An inductive switch must report that a gripper's jaw is open, and this small target, carried in the jaw, makes it do so. Measure from the gripper's axis with the jaw closed. The switch looks up 39.5 mm out, through a 5.8 mm eye, from 0.5 mm below the jaw's sliding floor; it trips when steel reaches its middle. The jaw moves 4 mm outward, and the signal should come at 3 mm. The target slides in a dovetail in the jaw's underside, 11.56 mm wide at the floor, 13.8 mm at the roof and 4.5 mm high, open at the jaw's end 47.2 mm out and closed at 26.3 mm. A nylon M2.5 × 20 screw, 2.4 mm above the floor, props it off the closed end for setting. An M3 screw from the side, 44.5 mm out, then locks it. Yearly need: 1,500 pieces.

The switch must see nothing when closed and steel when open, yet the cam has to reach the jaw's outer end for setting and locking. A window solves this. It is 8 mm long and 9 mm wide, and stands from 36.5 to 44.5 mm, round the whole 5.8 mm eye. After 3 mm of travel its inner edge reaches the switch's middle at 39.5 mm; at 4 mm the steel is 1 mm past it.

The slide is 16 mm long and sits 0.7 mm inside the jaw's end. Its inner block, 6 mm long, is the target and also holds 5 mm of M2.5 thread. The screw crosses the window, but nylon isn't sensed. The 2 mm bar at the front ties the two rails together and backs the lock screw.

Free-cutting steel mills and taps easily and is magnetic, which gives the switch its full range. The flanks have 0.1 mm play across the width, the inner end a 0.5 mm lead-in, and blackening protects the surface.

The part in CadQuery (millimetres):

```python
"""Window cam. Its window stands over the switch until the jaws are open"""

from math import radians, tan
import cadquery as cq

DOVETAIL_W, DOVETAIL_H, DOVETAIL_ANGLE = 13.8, 4.5, 76
CAM_AXIS_Z = 2.4
CAM_PLAY = 0.1
CAM_LEAD = 0.5
CAM_NOTCH_W, CAM_NOTCH_DEPTH = 1.6, 1
WINDOW_CAM_L, WINDOW_FROM, WINDOW_L, WINDOW_W, WINDOW_CORNER = 16, 2, 8, 9, 1.6
ADJUSTER, ADJUSTER_HOLE = 2.5, 2.7  # a nylon screw, which the switch doesn't sense
ADJUSTER_THREAD_L = 5


def mirrored(half):
    """A symmetric outline from its right half."""
    return half + [(-x, y) for x, y in reversed(half)]


def dovetail_half(z):
    """Half the dovetail slot's width at z above the guide's floor."""
    return DOVETAIL_W / 2 - (DOVETAIL_H - z) / tan(radians(DOVETAIL_ANGLE))


def cam_section():
    """The cam's dovetail about its screw's axis."""
    return mirrored([(dovetail_half(z) - CAM_PLAY / 2, z - CAM_AXIS_Z) for z in (CAM_PLAY, DOVETAIL_H - CAM_PLAY / 2)])


def cam_slide(length):
    """A dovetail slide from its outer face down -Z, tapped at its inner end for the adjusting screw."""
    slide = (
        cq.Workplane("XY")
        .polyline(cam_section())
        .close()
        .extrude(-length)
        # lead-in for the dovetail
        .faces("<Z")
        .edges()
        .chamfer(CAM_LEAD)
        .faces(">Z")
        .workplane(origin=(0, 0, 0))
        .cboreHole(ADJUSTER, ADJUSTER_HOLE, length - ADJUSTER_THREAD_L)
    )
    # notch over the screw
    notch = (
        cq.Workplane("XY")
        .box(CAM_NOTCH_W, DOVETAIL_H, CAM_NOTCH_DEPTH, centered=(True, False, False))
        .translate((0, 0, -CAM_NOTCH_DEPTH))
    )
    return slide.cut(notch)


window = (
    cq.Workplane("XY")
    .box(WINDOW_W, 2 * DOVETAIL_H, WINDOW_L)
    .edges("|Y")
    .fillet(WINDOW_CORNER)
    .translate((0, 0, -WINDOW_FROM - WINDOW_L / 2))
)

result = cam_slide(WINDOW_CAM_L).cut(window)
```
